Side plate of a drone's leg bracket; two to a leg, 480 a year. It joins the clamps on the arm to the two cross pieces that hold the leg.

Origin on the arm's axis, x outward along the arm, z up. All fixings are M3.

- Clamps: (±16, ±5.5).
- Upper cross piece: (5.1, -27.9) and (-22.1, -40.5).
- Lower cross piece: (20.1, -60.0) and (-7.1, -72.7).

The cross pieces are 39.5 mm long, and 7 and 9 mm thick. They lie square to the leg, which leans 25° outward.

When the aircraft lands hard, the leg levers between the cross pieces: 2.1 kN one way on the upper and 2.25 kN the other way on the lower, shared by the two plates. The same plate should fit on either side of the leg. Weight matters.

The bracket's forces all lie in the plane of the plate, so a flat sheet does the work. With no bends or countersinks, one piece fits on either side of the leg.

I rout it from 4 mm 7075-T6. The top is 42 mm wide, which leaves 3.3 mm outside the clamp holes, and it reaches 10 mm above the arm's axis. Below, the inner edge first spreads 6 mm inward to reach the end of the upper cross piece, then follows the leg at 25°. The outer edge runs outward at 14°, and the plate narrows to 39.5 mm at the bottom, the length of the cross pieces, so it covers nearly all of their ends.

Two windows save weight: one 19 mm square below the arm's axis, and a four-sided one between the cross pieces. Beside the upper window two strips of 11.5 mm remain. They carry the foot's moment, half of 2.1 kN x 35.5 mm in each plate, at about 35 MPa, and at up to 51 MPa where the lower clamp holes cross them. The lower window is the weak place, because the cross pieces push opposite ways there. I estimate 110 MPa, still to be tested, against a yield of about 500. All corners have a 3 mm radius.

CAD program (build123d, mm):

```python
"""Leg cheek, the side plate, lying flat: X outward along the arm, Y up (the brief's z)."""

from build123d import *

SIDES = (-1, 1)
CLEAR = {3: 3.4, 4: 4.5, 5: 5.5, 6: 6.6}
LEG_CLAMP_X = 16
LEG_CLAMP_SIDE_Z = 5.5
CHEEK_T, CHEEK_W, CHEEK_TOP, CHEEK_KNEES, CHEEK_CORNER = 4, 42, 10, (-24, -40), 3
CHEEK_UPPER_WINDOW = (0, -9.5, 19, 19)
CHEEK_LOWER_WINDOW = ((-10, -41), (0, -65), (14, -58), (11, -35))
SPLAY = 25
SEAT_AT = (-8.5, -34.2)
GUIDE_DROP = 35.5
SEAT_L = 39.5
SEAT_SCREW_X = 15


def corners(x, y):
    return [(i * x, j * y) for i in SIDES for j in SIDES]


def turned(point, angle):
    return tuple(Vector(*point).rotate(Axis.Z, angle))[:2]


def on_leg(along, across):
    """A place on the cheek, from the middle of the upper cross piece: down the leg, and outward across it."""
    x, z = turned((across, -along), SPLAY)
    return SEAT_AT[0] + x, SEAT_AT[1] + z


CHEEK_CLAMP_HOLES = corners(LEG_CLAMP_X, LEG_CLAMP_SIDE_Z)
CHEEK_SEAT_HOLES = [on_leg(drop, s * SEAT_SCREW_X) for drop in (0, GUIDE_DROP) for s in SIDES]

x, toe = CHEEK_W / 2, GUIDE_DROP + 5.5
with BuildPart() as cheek:
    with BuildSketch() as outline:
        Polygon((x, CHEEK_TOP), (-x, CHEEK_TOP), (-x, CHEEK_KNEES[0]), on_leg(-2, -SEAT_L / 2), on_leg(toe, -SEAT_L / 2), on_leg(toe, SEAT_L / 2), (x, CHEEK_KNEES[1]), align=None)
        Polygon(*CHEEK_LOWER_WINDOW, align=None, mode=Mode.SUBTRACT)
        with Locations(CHEEK_UPPER_WINDOW[:2]):
            Rectangle(*CHEEK_UPPER_WINDOW[2:], mode=Mode.SUBTRACT)
        fillet(outline.vertices(), CHEEK_CORNER)
    extrude(amount=CHEEK_T / 2, both=True)
    with Locations(*CHEEK_CLAMP_HOLES, *CHEEK_SEAT_HOLES):
        Hole(CLEAR[3] / 2)

result = cheek.part
```
